First joint of a piano-playing robot's outer finger. An air cylinder pushes its crank and the finger swings down 28° onto a key. Eight are needed a year.

All positions are from the knuckle axis, in the raised position.

- Knuckle: a bronze bush, 9.04 mm outside and 16.2 mm long, is pressed in and turns on a 6 mm shaft.
- Cylinder: its fork, with an 8.3 mm gap, drives a hardened 3 mm pin 20 mm above and 5 mm behind the axis. The pin is pressed into the lever.
- Next finger link: an 8.16 mm fork, clamped by an M3 screw 28 mm ahead and 13 mm above. A 2 mm spring pin, 3.7 mm ahead of that screw and 2 mm below it, stops the link turning.
- Load: 32 N from the cylinder at most, and about 13 N back from a key, many times a minute.
- Indoors, greased at the crank pin.

Both forks ask for a flat part, so the lever is milled from 6061-T6 plate, 8 mm thick. That leaves 0.08 mm a side in the link's fork and 0.15 in the cylinder's.

The outline is two tapered arms from one hub. The hub has a radius of 9 mm, which leaves 4.5 mm of metal round the pressed bush. The finger arm tapers to 6.5 mm radius at the link's screw, and the crank arm to 5 mm at its pin. Fillets of 4 mm join the arms.

Stress is low. At the crank's root, 32 N on an 11 mm arm meets a section about 8 × 12 mm, which gives 2 MPa.

The bush and crank-pin holes are reamed for press fits; the crank-pin hole is 2.98 mm. The link's screw gets a 3.2 mm hole, with 0.2 mm of clearance, because the spring pin holds the angle.

The model, in OpenSCAD:

```openscad
// Short lever.

$fn = 96;

PRESS = 0.02;
SPRING_PIN = 2;  // ISO 8752
CRANK = 20;
STROKE = 10;
FINGER_T = 8;
JOINT_R = 6.5;
SHORT = [28, 13];
MIDDLE_DROOP = 28;
CURL_PIN = 4.2;  // from a finger's screw to the pin that fixes its curl

// Two circles and the tangents between them.
module link_outline(a, r, b, s) {
    hull() {
        translate(a) circle(r);
        translate(b) circle(s);
    }
}

module bore(point, d) {
    translate(point) circle(d = d);
}

CRANK_PIN = [STROKE / 2, CRANK];

// First joint of a finger, with the crank that its cylinder pushes.
module lever(reach, rise) {
    joint = [-reach, rise];
    rotate([90, 0, 0])
        linear_extrude(FINGER_T, center = true)
            difference() {
                // r = 4 fillets in the corners between the two links
                offset(r = -4) offset(delta = 4) {
                    link_outline([0, 0], 9, joint, JOINT_R);
                    link_outline([0, 0], 6.5, CRANK_PIN, 5);
                }
                bore(CRANK_PIN, 3 - PRESS);
                bore([0, 0], 9);
                bore(joint, 3.2);
                bore(joint - CURL_PIN * [cos(MIDDLE_DROOP), sin(MIDDLE_DROOP)], SPRING_PIN);
            }
}

lever(SHORT[0], SHORT[1]);
```
